Six lines run along the side of the lifter's boom and need guarding from glass edges, scaffold and boots: four hoses of 10 mm, a lead of 8 and a lead of 6.

They lie against a flat steel cheek. They come in freely from the boom's heel at one end. At the other, 790 further on, they plug into a junction block on the same cheek. It stands 46 off the cheek, and the lines enter in the lowest 56 of its height. The guard should meet that block neatly.

A mechanic has to be able to take it off and get at the hoses without disconnecting them. It's rained on and hosed down, and the hoses shift and rub a little as they're pressurised. One per machine, 120 a year.

The cheek already makes one wall, so the guard only needs three: a channel, open toward the cheek. Unscrewed, it comes away sideways and leaves every hose connected.

Outside it matches the lower part of the junction block, 56 x 46, and it is 790 long. In 2 mm sheet that leaves 52 x 44 inside, room for the hoses two by two with the leads beside them.

Two M6 screws hold it, 60 from either end. They pass right through the channel, so I put them 18 below its middle, where the lines can run above them. Spacer sleeves on the screws keep the channel from being squeezed.

The sheet is 304 stainless. Hoses rubbing inside would wear through paint, and here there is none to lose. It is laser-cut and folded twice with a 2 mm inside radius; at this number no rolled or drawn section would pay.

At the heel's end the hoses would run in over the bare edge of the 2 mm sheet. The laser's burr is brushed off at the bench, but so thin an edge can still cut into them as they shift, and some carry oil under pressure. So a rubber edge trim for 2 mm sheet is pressed onto the three walls of that mouth, its lips notched to turn the two tight bends and its ends cut off level with the cheek. With lips 2 mm thick the mouth is still 48 x 42, enough for all six lines, and the trim comes away with the channel.

The model, in FreeCAD:

```python
"""Hose duct. The bright channel on the boom's cheek: x runs along it from the heel's end, y is up, and the cheek's face is z = 0, with the channel on the -z side."""

import FreeCAD as App
import Part
from FreeCAD import Vector

CLEAR = {3: 3.4, 4: 4.5, 5: 5.5, 6: 6.6, 8: 9, 10: 11, 12: 13.5, 16: 17.5}
DUCT_L = 790
DUCT_W = 56
DUCT_H = 46
DUCT_T = 2
DUCT_SCREWS = [(60, -18), (730, -18)]


def rounded_block(width, height, radius):
    """A block as long as the duct, down from z = 0, with its two long bottom edges rounded."""
    block = Part.makeBox(DUCT_L, width, height, Vector(0, -width / 2, -height))
    edges = [e for e in block.Edges
             if abs(e.CenterOfMass.z + height) < 1e-6 and abs(e.CenterOfMass.x - DUCT_L / 2) < 1e-6]
    return block.makeFillet(radius, edges)


# the rubber edge trim on the three walls at x = 0 is not drawn
outside = rounded_block(DUCT_W, DUCT_H, 2 + DUCT_T)
inside = rounded_block(DUCT_W - 2 * DUCT_T, DUCT_H - DUCT_T, 2)
duct = outside.cut(inside)

for x, y in DUCT_SCREWS:
    duct = duct.cut(Part.makeCylinder(CLEAR[6] / 2, DUCT_T, Vector(x, y, -DUCT_H)))

result = duct
Part.show(result)
```
